- Closes the rear of a robot joint's barrel over its drive electronics, against dust and splashes.
- Datum: the barrel's rear end. Nothing may stand out behind it.
- Barrel: 90 mm bore, 7 mm deep, with a lead-in chamfer.
- Support: three brass hexagon standoffs, 4.5 across flats, on a 74 mm circle, ending 2.5 ahead of the datum, each with an M2.5 thread.
- Inside, wiring and connectors fill the space within 80 mm diameter, up to 2.5 from the datum.
- Users open it to change a harness. Its edge is flush in the barrel and can't be gripped, and prying would mark the paint.
- 1,500 a year, visible, painted like the barrel.

The standoffs leave 2.5 mm, so the cover is a 2.5 mm plate lying flush. A plate that thin can't hold a seal on its edge, so it gets a rim 6 mm deep, bored 84 to stay clear of the wiring. The rim's groove is 2 wide and turned to 87.6, which leaves 1.2 mm for a 1.5 mm O-ring and squeezes it 20 per cent. The outside is 89.9, with a 0.5 chamfer to enter the bore.

That O-ring also holds the cover in, with nothing to grip. So its three screw holes are tapped M4. In use, countersunk M2.5 screws pass through them into the standoffs, their 5.6 mm heads resting in the countersinks. The holes lie inside the O-ring, and metal on metal doesn't keep splashes out, so the heads are bedded in sealant, afresh each time the cover is closed. To open it, the user takes the M2.5 screws out and drives M4 screws into the same holes. These are too big for the standoffs' threads, so they bear on the ends and lift the cover evenly.

It is turned from 6061 and painted on its rear face only. The rim, its groove and the holes are masked: 0.05 mm of paint a side would fill the 0.1 mm of play in the bore.

CAD program (CadQuery, mm):

```python
"""Rear cover.

z = 0 is the rim's front edge and z points to the rear, so the barrel's rear end is at z = 6.
A station is a depth behind the joint's output face, which lies 116 ahead of the barrel's rear end.
"""

import cadquery as cq

LENGTH = 116
EDGE = 0.3
LEAD_IN = 0.5
COUNTERSINK = {2: 4.5, 2.5: 5.6, 3: 6.7}
COVER_SEAT_D = 90
POSTS = 3
POST_CIRCLE = 74
POST_ANGLE = 90
COVER_T, COVER_RIM, COVER_RIM_BORE, COVER_PLAY = 2.5, 6, 84, 0.1
COVER_GROOVE = (2, 1.2)
JACK_THREAD = 4  # the cover's three holes are tapped: M4 screws bear on the standoffs and lift it out against its O-ring

COVER_AT, COVER_D = LENGTH - COVER_RIM, COVER_SEAT_D - COVER_PLAY
COVER_GROOVE_AT, COVER_GROOVE_D = COVER_AT + 1.5, COVER_SEAT_D - 2 * COVER_GROOVE[1]

# half section as (radius, station) points, with its chamfers cut
COVER = [
    (0, LENGTH - COVER_T),
    (COVER_RIM_BORE / 2, LENGTH - COVER_T),
    (COVER_RIM_BORE / 2, COVER_AT + EDGE),
    (COVER_RIM_BORE / 2 + EDGE, COVER_AT),
    (COVER_D / 2 - LEAD_IN, COVER_AT),
    (COVER_D / 2, COVER_AT + LEAD_IN),
    (COVER_D / 2, LENGTH - EDGE),
    (COVER_D / 2 - EDGE, LENGTH),
    (0, LENGTH),
]

# stations are measured from the output face, COVER_AT ahead of the rim
stations = cq.Workplane("XZ", origin=(0, 0, -COVER_AT))

groove = (
    stations.moveTo(COVER_GROOVE_D / 2, COVER_GROOVE_AT)
    .rect(COVER_GROOVE[1], COVER_GROOVE[0], centered=False)
    .revolve(360, (0, 0), (0, 1))
)

cover = (
    stations.polyline(COVER)
    .close()
    .revolve(360, (0, 0), (0, 1))
    .cut(groove)
    .faces(">Z")
    .workplane(origin=(0, 0, 0))
    .polarArray(POST_CIRCLE / 2, POST_ANGLE, 360, POSTS)
    .cskHole(JACK_THREAD, COUNTERSINK[2.5], 90)
)

result = cover
```
